- A wheelchair's front leg folds about a pivot on the base plate. Leg and base plate are flat, powder-coated plates 2 mm apart, and this piece runs between them.
- It surrounds the pivot's fixed collar, 20 mm in diameter.
- Springs on the pivot press the plates together with 1,800 N, so that friction holds the folded leg up.
- The caster stands 59 mm to the side of the leg's middle plane and carries 390 N when the user stands on level floor, which tries to tilt the leg with 23 N m.
- Motion: 94° by hand, a few times a day, without lubrication.
- Wet wiping and some grit. 400 a year.

The piece must slide dry on paint, give steady friction and resist tilting. Acetal does the first two without scoring the coating, and it hardly swells when wiped wet.

Tilting sets the outside diameter. The 23 N m shifts the 1,800 N between the plates 13 mm off the axis. A ring 40 mm across still holds it inside its edge; one hardly wider than the collar would leave the tilt to the pivot's bush. The mean pressure is 1,800 / 930 mm² = 1.9 MPa, easy for acetal. Harder knocks on one caster are to be tested.

The bore of 20.4 mm centres it on the collar with 0.2 mm of play all round. The thickness equals the gap, so a plain ring cut from 2 mm sheet needs no further work.

The part in build123d (millimetres):

```python
"""Thrust ring."""

import math
from build123d import *

THICK = 8
BASE_Y = 250
LEG_Y = 240
COLLAR = 20
RING_D = 40


def rounded(points):
    """A face through corners (x, y) or (x, y, radius)."""
    corners, ends, edges = [Vector(p[0], p[1]) for p in points], [], []
    for k, (point, here) in enumerate(zip(points, corners)):
        a, b = (corners[k - 1] - here).normalized(), (corners[(k + 1) % len(points)] - here).normalized()
        r, half = point[2] if len(point) > 2 else 0, math.radians(a.get_angle(b)) / 2
        ends.append((here + a * (r / math.tan(half)), here + (a + b).normalized() * (r / math.sin(half) - r), here + b * (r / math.tan(half)), r))
    for (start, middle, end, r), following in zip(ends, ends[1:] + ends[:1]):
        if r:
            edges.append(Edge.make_three_point_arc(start, middle, end))
        if (following[0] - end).length > 1e-6:
            edges.append(Edge.make_line(end, following[0]))
    face = Face(Wire(edges))
    return face if face.normal_at().Z > 0 else Face(Wire([e.reversed() for e in edges[::-1]]))


def section(points):
    """Half the section of a turned piece: corners (r, z) about the z axis."""
    return Plane.XZ * rounded(points)


bore = COLLAR + 0.4
outside = RING_D
length = BASE_Y - LEG_Y - THICK

with BuildPart() as ring:
    revolve(section([(bore / 2, 0), (outside / 2, 0), (outside / 2, length), (bore / 2, length)]), Axis.Z)

result = ring.part
```
